Two of these hold the root of each arm of a spraying drone between two flat hub plates. The arm is a carbon tube of 30 mm outside diameter. Taking its axis as datum, the plates' inner faces lie 19 mm above and below, and each 3.04 mm plate has 3.4 mm holes 19.5 mm either side of the axis. A pair stands 36 mm apart along the tube, and at peak thrust one of them passes 1,400 N vertically from tube to plate. The tube must slide in freely, then be gripped with the upper plate already on. A 3.1 mm hole in the top of the tube, at the middle of the inner clamp, is there to fix the arm's length and keep its motor upright. We need 2,400 a year.

The clamp doubles as the spacer between the plates, so it is a block 38 mm high, 48 mm wide and 10 mm thick, milled from 6061-T6. The bore is 30.05 mm, with 0.3 mm chamfers at its mouths. At 1,400 N the tube sees about 5 MPa over the bore's projected area.

One 1.2 mm slit opens the bore to one side, 8 mm above the axis. The upper plate's screw on that side passes freely down to the slit and threads in below it. That one screw holds the plate and closes the clamp, and it can be tightened from above after the plate is on. The other three plate holes are plain blind M3 threads.

The 4 mm of metal over the bore has an M3 thread in the middle. In the inner clamp it takes a set screw that enters the tube's hole; the outer clamp is the same piece and leaves it empty.

CAD program (build123d, mm):

```python
"""Arm clamp."""

import functools
from build123d import *

PITCH = {3: 0.5, 4: 0.7, 5: 0.8, 6: 1.0}
CLEAR = {3: 3.4, 4: 4.5, 5: 5.5, 6: 6.6}
SLIT = 1.2  # saw cut of every clamp
SLIP = 0.05  # a clamp's bore over its tube
MOUTH = 0.3
ARM_D = 30
CLOCK_M = 3
CLAMP_H, CLAMP_W, CLAMP_T = 38, 48, 10
CLAMP_SCREW_Y = 19.5
CLAMP_SLIT_Z = 8
UP, DOWN = (Align.CENTER, Align.CENTER, Align.MIN), (Align.CENTER, Align.CENTER, Align.MAX)


def turned(outside, inside=None, axis=Axis.Z):
    """Half section of a round piece; outside and inside are rows of (place along the axis, diameter), both rising."""
    rows = [*outside, *reversed(inside or [(outside[0][0], 0), (outside[-1][0], 0)])]
    rows = [row for k, row in enumerate(rows) if row != rows[k - 1]]
    with BuildSketch(Plane.XZ) as half:
        Polygon(*[(d / 2, s) if axis == Axis.Z else (s, d / 2) for s, d in rows], align=None)
    return half.sketch


def drill_depth(m, depth):
    """A blind thread is drilled three pitches deeper."""
    return depth + 3 * PITCH[m]


@functools.cache
def tapped(m, depth):
    """The room of a blind tapped hole, from z = 0 down."""
    core, deep = m - PITCH[m], drill_depth(m, depth)
    with BuildPart() as hole:
        revolve(turned([(-deep - 0.3 * core, 0), (-deep, core), (-depth, core), (-depth, m), (0, m)]), Axis.Z)
    return hole.part


CLAMP_TAP, PINCH_TAP = 9, 18.5


def mouths(piece, d):
    """The edges of a clamp's bore for a tube of that diameter."""
    return piece.edges().filter_by(GeomType.CIRCLE).filter_by(lambda edge: abs(2 * edge.radius - d - SLIP) < 0.01)


def arm_clamp_face():
    with BuildSketch(Plane.YZ) as face:
        RectangleRounded(CLAMP_W, CLAMP_H, 2)
        Circle((ARM_D + SLIP) / 2, mode=Mode.SUBTRACT)
    return face.sketch


with BuildPart() as clamp:
    extrude(arm_clamp_face(), amount=CLAMP_T / 2, both=True)
    chamfer(mouths(clamp, ARM_D), MOUTH)
    with Locations((0, CLAMP_W / 2, CLAMP_SLIT_Z)):
        Box(CLAMP_T, CLAMP_W, SLIT, mode=Mode.SUBTRACT)
    with Locations(Pos(0, -CLAMP_SCREW_Y, CLAMP_H / 2), *[Pos(0, y, -CLAMP_H / 2) * Rot(180, 0, 0) for y in (-CLAMP_SCREW_Y, CLAMP_SCREW_Y)]):
        add(tapped(3, CLAMP_TAP), mode=Mode.SUBTRACT)
    with Locations((0, CLAMP_SCREW_Y, CLAMP_H / 2)):
        add(tapped(3, PINCH_TAP), mode=Mode.SUBTRACT)
        Cylinder(CLEAR[3] / 2, CLAMP_H / 2 - CLAMP_SLIT_Z, align=DOWN, mode=Mode.SUBTRACT)
    Cylinder(CLOCK_M / 2, CLAMP_H, align=UP, mode=Mode.SUBTRACT)

result = clamp.part
```
